A spring-loaded plunger keeps a window regulator's lowering rope tight by pushing its sheath away from the drum. Distances run along the rope from where it leaves the drum.

- Guide: a bore from 66 mm (a floor with a slot 2.2 mm wide, open to one side, for the rope) to 116 mm, 9.4 mm across at the floor and 10.4 at the mouth; 15 mm outside.
- Spring: 21 mm outside, 17.6 inside, round the guide, from 75 to 126 mm as fitted. It pushes with 42 N.
- Movement: 3 mm inward, then the plunger must stand on the floor; 13 mm outward.
- Sheath: 5 mm outside, 2.2 mm bore; thrust up to 570 N.
- Rope: 1.5 mm. At the drum it wanders up to 5 mm off the axis.
- Wet, -40 to +85 °C; 50,000 a year.

It slides for years without attention, so it is moulded in acetal, on two core pins that meet at the socket's floor.

The stem is 9 mm at the nose and widens with the guide's taper, keeping 0.4 mm of play when it is home. It ends 3 mm short of the floor as fitted, which sets the inward travel. On the floor, 570 N spreads over about 36 mm² of nose beside the rope's slot, or 16 MPa.

The sheath's socket is 35 mm deep, so even at 13 mm outward the sheath's end is still 3 mm inside the guide. From there the rope's hole flares at 3 degrees a side to 5.4 mm at the nose, to make room for the wandering rope. With the plunger home, a rope 5 mm off the axis at the drum lies against the side of the 2.2 mm hole and leans 4.65 mm in 97, or 2.7 degrees. A flare of 2.5 degrees would leave the nose's edge about 0.1 mm in its way; at 3 degrees the rope clears the edge by about 0.1 mm.

A 22 mm flange covers the spring. It is 9 mm deep but cored from the outside to even walls.

The weak spot is the sheath's seat: 570 N on 15.8 mm² is 36 MPa, and acetal yields at about 33 at 85 °C, so it may bed in slightly.

The model, in OpenSCAD:

```openscad
/* Tension plunger. z runs outward from the flange's inner face, on which the spring bears, 126 mm from the drum as fitted.
In TENSION, mouth is where the spring's other end sits. */

$fn = 96;

SHEATH_D = 5;
DRAFT = 1;
CORE_DRAFT = 0.6;
ROOT_R = 0.6;
SKIN = 2.5;

TENSION_FLOOR = 66;
TENSION_MOUTH = 75;
TENSION_STEM = 9;
TENSION_FLANGE = 22;
TENSION_FLANGE_L = 9;
TENSION_SOCKET = 35;
TENSION_TRAVEL = 3;
TENSION_FITTED = 51;

ROPE_FLARE = 3;  // a side; the rope leans up to 2.7 degrees
SOCKET_D = 5.2;
ROPE_BORE = 2.2;

EPS = 0.01;
RUN_OUT = 1;  // past a ring's open end, more than ROOT_R

nose = TENSION_FLOOR + TENSION_TRAVEL - TENSION_MOUTH - TENSION_FITTED;
top = TENSION_FLANGE_L;

function slope(run, angle = DRAFT) = abs(run) * tan(angle);

// The solid of a section (r, z), of which the half at r > 0 counts.
module turned() {
    rotate_extrude()
        intersection() {
            children();
            translate([0, nose])
                square([TENSION_FLANGE, top - nose]);
        }
}

// Section of a cone, d wide at z0.
module cone(d, z0, z1, draft = DRAFT) {
    r0 = d / 2;
    r1 = r0 - slope(z1 - z0, draft);
    polygon([[-r0, z0], [r0, z0], [r1, z1], [-r1, z1]]);
}

// The section with its corners rounded.
module rounded() {
    offset(r = ROOT_R)
        offset(delta = -ROOT_R)
            children();
}

// Section from r0 to r1 at z0, narrowing to rounded corners at z1; it runs out beyond z0.
module ring(r0, r1, z0, z1) {
    lean = slope(z1 - z0);
    flare = slope(RUN_OUT);
    z_out = z0 - sign(z1 - z0) * RUN_OUT;
    rounded()
        polygon([
            [r0 - flare, z_out],
            [r1 + flare, z_out],
            [r1 - lean, z1],
            [r0 + lean, z1]
        ]);
}

module flange() {
    intersection() {
        ring(-TENSION_FLANGE / 2, TENSION_FLANGE / 2, 0, top);
        translate([-TENSION_FLANGE, 0])
            square([2 * TENSION_FLANGE, top + EPS]);
    }
}

module plunger() {
    turned()
        difference() {
            union() {
                cone(TENSION_STEM, nose, EPS, -CORE_DRAFT);
                flange();
            }
            ring(SHEATH_D / 2 + SKIN, TENSION_FLANGE / 2 - SKIN, top, SKIN);
            cone(SOCKET_D, top - TENSION_SOCKET, top + EPS, -CORE_DRAFT);
            cone(ROPE_BORE, top - TENSION_SOCKET, nose - EPS, -ROPE_FLARE);
        }
}

plunger();
```
